In a crawler's lift, one cross bar passes the lever's force to the arm, 40 bars a year. All positions count from its middle. Two 6 mm lever plates, with inner faces at 14 mm each side, hold it in slots 20.4 mm wide, in which it slides 3 mm each way. Two 8 mm arm plates, with inner faces at 52 mm, have 12 mm reamed holes for its ends and must be held on. A spring seat with a 20.1 mm bore sits at the middle, and switch plungers touch the bar at 35 mm each side. If the lift stalls, the bar carries 7.2 kN in all. Spray and grit reach it.

Half the stall load, 3.6 kN, acts at each arm plate, 39 mm outside the lever plate. That bends the bar with 140 Nm. A solid 20 mm section sees 179 MPa, under the 205 MPa or so at which 304 yields. It is the tightest figure here, and the slots allow no thicker bar.

The bar is turned in 304 and stays plain from shoulder to shoulder, so seat, slots and plungers all meet the same surface. Its ends step down to 11.96 mm spigots for the reamed holes, so the spigots carry the load and not the screws. Each spigot stops 0.3 mm short of the plate's outer face; a washer and an M6 screw then clamp the plate against the shoulder. The threads are 20 mm deep.

The part in FreeCAD (millimetres):

```python
"""Lever bar. Its spigots carry the lift into the arm plates; the screws only hold them on."""

import math
import FreeCAD as App
import Part
from FreeCAD import Vector

SIDES = (1, -1)  # left, right
HEAVY = 8
PITCH = {3: 0.5, 4: 0.7, 5: 0.8, 6: 1, 8: 1.25, 10: 1.5, 12: 1.75}
ARM_IN = 52
ARM_OUT = ARM_IN + HEAVY
PIN_PLAY = 0.04
BAR_D = 20
BAR_SPIGOT = 12
Z = Vector(0, 0, 1)


def at(origin, z_dir=Z):
    """A place: its origin, and where the piece's z points."""
    return App.Placement(origin, App.Rotation(Z, z_dir))


def turned(d, end, chamfer):
    """A round bar from -end to end along z, chamfered at both ends."""
    rod = Part.makeCylinder(d / 2, 2 * end, Vector(0, 0, -end))
    rims = [e for e in rod.Edges if isinstance(e.Curve, Part.Circle)]
    return rod.makeChamfer(chamfer, rims)


def tip(d):
    """The height of a 118 degree drill point."""
    return d / 2 / math.tan(math.radians(59))


def tapped(shape, places, d, depth):
    """A blind thread at each place, its mouth at z = 0, drilled three pitches deeper."""
    core, end = round(d - PITCH[d] + 0.001, 1), depth + 3 * PITCH[d]
    thread = Part.makeCylinder(d / 2, depth, Vector(0, 0, -depth))
    drill = Part.makeCylinder(core / 2, end, Vector(0, 0, -end))
    point = Part.makeCone(0, core / 2, tip(core), Vector(0, 0, -end - tip(core)))
    cutter = thread.multiFuse([drill, point]).removeSplitter()
    for p in places:
        shape = shape.cut(cutter.transformed(p.toMatrix()))
    return shape


spigot, end = BAR_SPIGOT - PIN_PLAY, ARM_OUT - 0.3
bar = turned(BAR_D, ARM_IN, 0.5).fuse(turned(spigot, end, 0.5)).removeSplitter()
bar = tapped(bar, [at(Vector(0, 0, s * end), Z * s) for s in SIDES], 6, 20)

result = bar.removeSplitter()
Part.show(result)
```
